- Where it works: inside the open end of an aluminium tube, 90 x 70 mm inside with 5 mm walls. It lies on the lower wall.
- What it does: takes four M6 x 16 screws that hold a table's box against the tube's underside. The screws first pass the box's 4 mm floor and the tube wall.
- Screw positions, from the tube's end: 20.5 and 64.5 mm, 28 mm either side of the middle.
- Load: 350 N, acting 90 mm beyond the tube's end.
- Nobody can reach past the first 100 mm of the tube. A cable runs above, and needs 40 mm of height.
- IP54, indoors. 600 a year.

Four loose nuts would be hard to hold inside a tube, and threads in its 5 mm aluminium wall would wear when the box is taken off. One steel plate with four threads solves both. It is laser cut from S235, tapped and zinc plated.

The load acts 132 mm from the middle of the screws. That is 46 N m over rows 44 mm apart, or about 0.6 kN on each outer screw with its share of the load.

Of each screw's 16 mm, the floor and wall use 9, so 7 mm reaches the plate. At 8 mm thick it engages all of that.

The plate is 66 x 78 mm. It slides in with 6 mm free on each side, spreads the clamping force over the thin wall, and ends 9.5 mm inside the tube, where fingers can line it up.

The model, in FreeCAD:

```python
"""Nut plate. X runs along the tube's middle toward its open end, which lies at X = 890 (BEAM_TO); the box starts at X = 805 (BOX_FROM). The face at Z = 0 lies on the lower wall."""

import FreeCAD as App
import Part
from FreeCAD import Vector

BEAM_TO = 890
BOX_FROM = 805


def corners(w, h, x=0, y=0):
    return [(x + i * w / 2, y + j * h / 2) for i, j in ((1, -1), (1, 1), (-1, 1), (-1, -1))]


def oblong(w, h, r, t, x=0, y=0):
    """A plate on Z = 0 with rounded corners."""
    box = Part.makeBox(w, h, t, Vector(x - w / 2, y - h / 2, 0))
    upright = [e for e in box.Edges if abs(e.CenterOfMass.z - t / 2) < 1e-6]
    return box.makeFillet(r, upright)


def tapped(t, spots, d):
    """Threaded holes right through the plate, at the thread's full diameter."""
    return [Part.makeCylinder(d / 2, t + 2, Vector(x, y, -1)) for x, y in spots]


BOX_SCREWS = corners(44, 56, (BOX_FROM + BEAM_TO) / 2)
t = 8

plate = oblong(66, 78, 4, t, (BOX_FROM + BEAM_TO) / 2)
result = plate.cut(tapped(t, BOX_SCREWS, 6))
Part.show(result)
```
